Eight magnets are glued round a servo rotor, and something must hold them if the glue lets go. Each weighs 46 g, with its centre of mass 32 mm from the axis; top speed is 3,000 rpm.

The magnets' crowns reach a radius of 35.55 along a core 50 mm long, and their ends are bevelled. Leave 0.1 to 0.2 mm over them for epoxy. Outside, the stator's bore has a radius of 37, and at least 0.9 mm of running gap must remain. The part goes on from one end, over a 68 mm ring, and may not disturb the magnets' field. The rotor gets warm, and splash may reach it as vapour. Yearly need: 20,000.

Everything here competes for the air gap, so the wall should be as thin as handling allows. At top speed each magnet pulls with 0.046 x 0.032 x 314² = 145 N. Eight of them put 145 / (2 sin 22.5°) = 190 N of tension in the sleeve. Over a wall of 0.3 x 50 mm that is about 13 MPa, which annealed 304 carries many times over. This steel is also practically non-magnetic and does not rust.

I cut the sleeve from thin drawn tube, 72 mm outside and 50 mm long, so it covers the whole core. The 71.4 mm bore leaves 0.15 mm for epoxy over the crowns, and the outside leaves 1 mm to the stator. At the end that goes on first, the bore opens by 0.15 mm in radius over 0.5 mm. With the magnets' bevels, that lead-in keeps the thin edge from catching.

CAD program (build123d, mm):

```python
"""Magnet sleeve."""

from build123d import *

SHEET_T = 0.5
SHEETS = 100
CORE_L = SHEETS * SHEET_T
ROTOR_D = 72
SLEEVE_T = 0.3
SLEEVE_LEAD_IN = (0.15, 0.5)


def outline(points, plane=Plane.XY):
    """A closed sketch through (u, v) or (u, v, corner radius)."""
    with BuildSketch(plane) as sketch:
        Polygon(*[p[:2] for p in points], align=None)
        for u, v, radius in (p for p in points if len(p) == 3):
            fillet(sketch.vertices().sort_by_distance((u, v))[0], radius)
    return sketch.sketch


def half_section(*points):
    return outline(points, Plane.XZ)


SLEEVE_MOUTH = [(ROTOR_D / 2 - SLEEVE_T + SLEEVE_LEAD_IN[0], 0), (ROTOR_D / 2 - SLEEVE_T, SLEEVE_LEAD_IN[1])]

with BuildPart() as sleeve:
    revolve(half_section(*SLEEVE_MOUTH, (ROTOR_D / 2 - SLEEVE_T, CORE_L), (ROTOR_D / 2, CORE_L), (ROTOR_D / 2, 0)), Axis.Z)

result = sleeve.part
```
